A lamp's shade hangs above its bulb on this frame. Heights are from the underside of the socket cup.

- Below, it is joined permanently to two upright steel tabs, whose outer faces are 36 mm apart and which end at 18.6 mm.
- The cup round it is 43.8 mm inside up to 48 mm, then wider, and ends at 56 mm.
- The socket is 32 mm across and reaches 70.5 mm.
- The bulb is 67 mm across, with its widest point at 143 mm and its top at 176.5 mm. Keep at least 5 mm from the glass.
- At the top, a 12 mm wide stud head is crimped round a straight, level stretch on the axis, centred at 207.7 mm.
- The shade weighs about 0.25 kg. Its weight may act sideways if the lamp is tipped.
- It should throw little shadow and stand the heat of a 150 W bulb.
- 30,000 a year.

Little shadow and a hot bulb call for thin metal, so I bend one piece of 3 mm S355 wire in a single plane and resistance weld it to the tabs.

The feet start at 6 mm and lie against the tabs' outer faces, which gives about 12.6 mm to weld. Their centres are 39 mm apart: 2 mm clear of the socket and 0.9 mm clear of the cup.

The legs stay close up to the cup's mouth, then flare at 35° to 90 mm between centres. That leaves 10 mm on each side of the bulb. The lower bends have a 15 mm radius and the crown corners 35 mm, all easy for this wire. Between the crown corners 20 mm stays straight, enough for the 12 mm stud head.

With the lamp on its side, I take the shade's 2.5 N at the harp's top, about 189 mm above the tabs and farther out than the shade's centre of mass. Shared by two wires with 2.65 mm³ section modulus each, that is 89 MPa, well below yield.

CAD program (CadQuery, mm):

```python
"""Harp."""

from math import cos, hypot, radians, sin, tan
import cadquery as cq

SHADE_D = 317.5
SADDLE_SPAN = 36
WIRE_D, HARP_HALF, HARP_FOOT, HARP_WAIST, HARP_FLARE, HARP_BEND, HARP_CROWN = 3, 45, 6, 60, 35, 15, 35
HARP_LEG = (SADDLE_SPAN + WIRE_D) / 2
HEAD_ROOF = 2
SHADE_TOP_D = 236
SHADE_H = 184
SHADE_Z = 36
TAPE_T = 1
SHELL_T = 0.5
SPIDER_T = 1.5
BEAD_R = (WIRE_D + SHELL_T) / 2 + TAPE_T
TAPER, BEAD_RISE = (SHADE_D - SHADE_TOP_D) / 2, SHADE_H - 2 * BEAD_R
SLANT = hypot(TAPER, BEAD_RISE)
TOP_RING_Z = BEAD_R + BEAD_RISE - SHELL_T / 2 * TAPER / SLANT
SPOKE_Z = TOP_RING_Z - WIRE_D
SEAT_Z = SHADE_Z + SPOKE_Z - WIRE_D / 2 - SPIDER_T  # where the shade sits on the harp's stud
HARP_TOP = SEAT_Z - HEAD_ROOF - WIRE_D / 2


def harp_path():
    flare = radians(HARP_FLARE)
    shoulder = HARP_WAIST + (HARP_HALF - HARP_LEG) / tan(flare)
    bend = HARP_BEND * tan(flare / 2)  # from a bend's corner to the ends of its arc
    dy, dz = bend * sin(flare), bend * cos(flare)
    return (
        cq.Workplane("YZ")
        .moveTo(HARP_LEG, HARP_FOOT)
        .lineTo(HARP_LEG, HARP_WAIST - bend)
        .tangentArcPoint((HARP_LEG + dy, HARP_WAIST + dz), relative=False)
        .lineTo(HARP_HALF - dy, shoulder - dz)
        .tangentArcPoint((HARP_HALF, shoulder + bend), relative=False)
        .lineTo(HARP_HALF, HARP_TOP - HARP_CROWN)
        .tangentArcPoint((HARP_HALF - HARP_CROWN, HARP_TOP), relative=False)
        .lineTo(HARP_CROWN - HARP_HALF, HARP_TOP)
        .tangentArcPoint((-HARP_HALF, HARP_TOP - HARP_CROWN), relative=False)
        .lineTo(-HARP_HALF, shoulder + bend)
        .tangentArcPoint((dy - HARP_HALF, shoulder - dz), relative=False)
        .lineTo(-HARP_LEG - dy, HARP_WAIST + dz)
        .tangentArcPoint((-HARP_LEG, HARP_WAIST - bend), relative=False)
        .lineTo(-HARP_LEG, HARP_FOOT)
    )


harp = (
    cq.Workplane("XY", origin=(0, HARP_LEG, HARP_FOOT))
    .circle(WIRE_D / 2)
    .sweep(harp_path())
)

result = harp
```
